This part ends a robot's tie rod and lets a fitter set the rod's length to match an arm.

Measure from the centre of the ball in the bought rod end. The rod end has a female M14 × 2 right-hand thread that opens 57 mm from the ball and is 25 mm deep. A thin M14 nut, 7 mm high, locks against it. The rod's tube, 20 mm outside and 14 mm inside, starts 100 mm from the ball, and your part joins it for good.

The fitter must be able to hold the rod against the nut with an open spanner. In a crash the rod carries 6.6 kN, pushing or pulling. The machine works indoors. We build 800 of these a year.

The stud is round, threaded at one end and welded at the other. I turn it from S355, which is strong enough in the thread and still welds well to a plain tube.

At the tube end a plug, 13.7 mm in diameter and 25 mm long, slides into the 14 mm bore and keeps the stud straight during welding. A 24 mm collar follows, at the tube's own 20 mm, so the weld joins equal diameters. Two flats on the collar, 17 mm across and 16 mm long, take the spanner.

The M14 end is 39 mm long: 35 mm of thread, and a 4 mm relief next to the collar. In the middle setting 20 mm of the thread sit in the rod end. The lock nut comes next, 12 mm short of the collar. The rod end's thread is 25 mm deep, so each end can still close by up to 5 mm.

The thread runs out into an 11 mm relief, the weakest section: 6.6 kN over 95 mm² is 69 MPa, a fifth of the steel's yield.

The part in build123d (millimetres):

```python
"""Right rod stud. The threaded end of a tie rod, with spanner flats; one end of each rod is cut left-hand.
z = 0 is the collar's face on the thread's side, 76 mm from the ball's centre in the middle setting; +z points toward the ball."""

from build123d import *

EYE_BORE = 14
ROD_D = 20
ROD_WALL = 3
STUD_COLLAR_L = 24
STUD_THREAD_L = 39
STUD_PLUG_L = 25


def turned(outline, blend=0):
    """A solid of revolution about z through points (r, z), whose corners may be blended."""
    with BuildPart() as solid:
        with BuildSketch(Plane.XZ) as section:
            with BuildLine():
                Polyline(*outline, close=True)
            make_face()
            if blend:
                fillet(section.vertices().filter_by(lambda corner: corner.X > 0), blend)
        revolve(axis=Axis.Z)
    return solid.part


def block(x0, x1, y0, y1, z0, z1, mode=Mode.ADD):
    with Locations(((x0 + x1) / 2, (y0 + y1) / 2, (z0 + z1) / 2)):
        Box(abs(x1 - x0), abs(y1 - y0), abs(z1 - z0), mode=mode)


def sleeve(bore, outside, z0, z1):
    return turned([(bore / 2, z0), (outside / 2, z0), (outside / 2, z1), (bore / 2, z1)])


STUD_AF, STUD_FLAT_L, STUD_RELIEF, STUD_PLUG_D = 17, 16, (11, 4), ROD_D - 2 * ROD_WALL - 0.3
STUD_OUTSIDE = [(STUD_PLUG_D / 2 - 1, -STUD_COLLAR_L - STUD_PLUG_L), (STUD_PLUG_D / 2, 1 - STUD_COLLAR_L - STUD_PLUG_L), (STUD_PLUG_D / 2, -STUD_COLLAR_L), (ROD_D / 2, -STUD_COLLAR_L),
                (ROD_D / 2, -1), (ROD_D / 2 - 1, 0), (EYE_BORE / 2, 0), (EYE_BORE / 2, STUD_THREAD_L - 1.5), (EYE_BORE / 2 - 1.5, STUD_THREAD_L)]

with BuildPart() as stud:
    add(turned([(0, STUD_OUTSIDE[0][1]), *STUD_OUTSIDE, (0, STUD_THREAD_L)]))
    add(sleeve(STUD_RELIEF[0], ROD_D, 0, STUD_RELIEF[1]), mode=Mode.SUBTRACT)
    for way in (1, -1):
        block(-ROD_D, ROD_D, way * STUD_AF / 2, way * ROD_D, -STUD_FLAT_L, 0, Mode.SUBTRACT)

result = stud.part
```
